This shaft turns one elevator fin by 25 degrees each way, with 12 N m rated and 20 at peak, in seawater to 6,000 m. Distances run outward from the vehicle's centre line, where a rudder shaft of about 14 mm crosses. Two levers with 14 mm bores sit at 15.2 to 23.2 and 44.8 to 52.8, each held by a 4 mm cross pin through its middle, parallel to the fin's flat and square to the lever's arm. A nut pushes both levers alike, 32 mm off the shaft's axis. Polymer bushes of 14.04 mm bore support the shaft at 53 to 65 and 89 to 101; they close by 0.09 mm at depth. The fin has a 14.15 mm bore ending at 202, with a flat 5.65 mm off its axis from 126 outward, and two M4 screws square to that flat at 140 and 185. It loads the shaft with 116 N at 186. Four are needed a year.

The bushes set the diameter. I grind the shaft to 13.85 mm, which leaves 0.19 mm of play on deck and 0.10 at depth, so it cannot seize. It is turned from grade 2 titanium for its resistance to seawater.

It starts at 12 mm, 5 mm clear of the rudder shaft, and ends at 200, just short of the fin bore's end. From 125 outward a milled flat, 5.5 mm off the axis, carries the torque into the fin; the two M4 threads cut through it only keep the fin on. Two 4 mm cross holes at 19.2 and 48.8 take the lever pins.

The fin's 116 N acts 85 mm beyond the outer bush. That bends the shaft with 9.9 N m, or 38 MPa on 261 mm³. The peak torque adds 38 MPa of shear in the full section, and makes about 51 across the outer pin hole. The levers bend the shaft too. At peak torque the nut pushes them with 20 N m / 32 mm = 625 N, half on each. That acts 19 mm inside the inner bush and makes 11.9 N m there, or 46 MPa. Across the outer pin hole the inner lever's half, 29.6 mm away, makes 9.25 N m, or 70 MPa on the 133 mm³ that the hole leaves. With the 51 of shear that equals about 113 MPa. All of this stays well below a yield of 275 MPa.

CAD program (build123d, mm):

```python
"""Elevator stock."""

import functools
from collections import namedtuple
from build123d import *

FIN_SCREW_Z = (140, 185)
STOCK_D = 14
STOCK_END = 200
STOCK_START = 12
STOCK_FLAT = 5.5
FLAT_START = 125
STOCK_PLAY = 0.15
SPINDLE_AT = (20, 34)
NUT_H = 20
LEVER_T = 8
LEVER_PIN_D = 4
LEVER_PLAY = 0.8
LEVER_Z = (SPINDLE_AT[1] - NUT_H / 2 - LEVER_PLAY - LEVER_T, SPINDLE_AT[1] + NUT_H / 2 + LEVER_PLAY)
PITCH = {3: 0.5, 4: 0.7, 5: 0.8, 6: 1, 8: 1.25, 12: 1.75}
X = Vector(1, 0, 0)
Y = Vector(0, 1, 0)


def spot(at, z_dir, x_dir=None):
    return Location(Plane(at, x_dir, z_dir) if x_dir else Plane(at, z_dir=z_dir))


Bore = namedtuple("Bore", "at along d depth thread sink", defaults=(0, 0))


def tapped_through(at, along, d, wall):
    return Bore(Vector(at), along, d, wall + 1, wall + 1)


@functools.cache
def cutter(d, depth, thread, sink):
    core = d - PITCH[d] if 0 < thread < depth else d
    mouth = [(sink / 2, 2), (sink / 2, 0), (d / 2, (d - sink) / 2)] if sink else [(d / 2, 2)]
    step = [(d / 2, -thread), (core / 2, -thread)] if core < d else []
    with BuildPart() as tool:
        revolve(outline([(0, 2), *mouth, *step, (core / 2, -depth), (0, -depth - 0.3 * core)], Plane.XZ))
    return tool.part


def drill(bores):
    add([cutter(*b[2:]).moved(spot(b.at, -b.along)) for b in bores], mode=Mode.SUBTRACT)


def outline(points, plane=Plane.XY):
    """A closed sketch through the points; a third number rounds that corner."""
    with BuildSketch(plane) as sketch:
        with BuildLine():
            Polyline(*(p[:2] for p in points), close=True)
        make_face()
        for x, y, r in (p for p in points if len(p) == 3):
            fillet(sketch.vertices().sort_by_distance((x, y, 0))[0], r)
    return sketch.sketch


def turn(points, lead=0.5, mode=Mode.ADD):
    """Revolves corners (r, z) about z; a third entry rounds a corner, or as C breaks it by the lead-in chamfer."""
    corners = []
    for before, p, after in zip([points[-1], *points], points, [*points[1:], points[0]]):
        at = Vector(p[:2])
        corners += [tuple(at + (Vector(q[:2]) - at).normalized() * lead)[:2] for q in (before, after)] if p[-1] == C else [p]
    revolve(outline(corners, Plane.XZ), mode=mode)


C = "chamfer"


def slab(xs, ys, zs, mode=Mode.ADD):
    with Locations([tuple(sum(v) / 2 for v in (xs, ys, zs))]):
        Box(*(abs(b - a) for a, b in (xs, ys, zs)), mode=mode)


def fin_ends(start):
    return (1, -1) if start < 0 else (1,)


def stock_bores(start):
    fins = [tapped_through((0, way * STOCK_FLAT, way * z), Y * -way, 4, STOCK_FLAT + STOCK_D / 2) for way in fin_ends(start) for z in FIN_SCREW_Z]
    return [*(Bore(Vector(STOCK_D / 2, 0, z + LEVER_T / 2), -X, LEVER_PIN_D, STOCK_D + 1) for z in LEVER_Z), *fins]


start = STOCK_START

r = (STOCK_D - STOCK_PLAY) / 2
with BuildPart() as piece:
    turn([(0, start), (r, start, C), (r, STOCK_END, C), (0, STOCK_END)], 0.8)
    for way in fin_ends(start):
        slab((-r, r), (way * STOCK_FLAT, way * STOCK_D), (way * FLAT_START, way * STOCK_END), Mode.SUBTRACT)
    drill(stock_bores(start))

result = piece.part
```
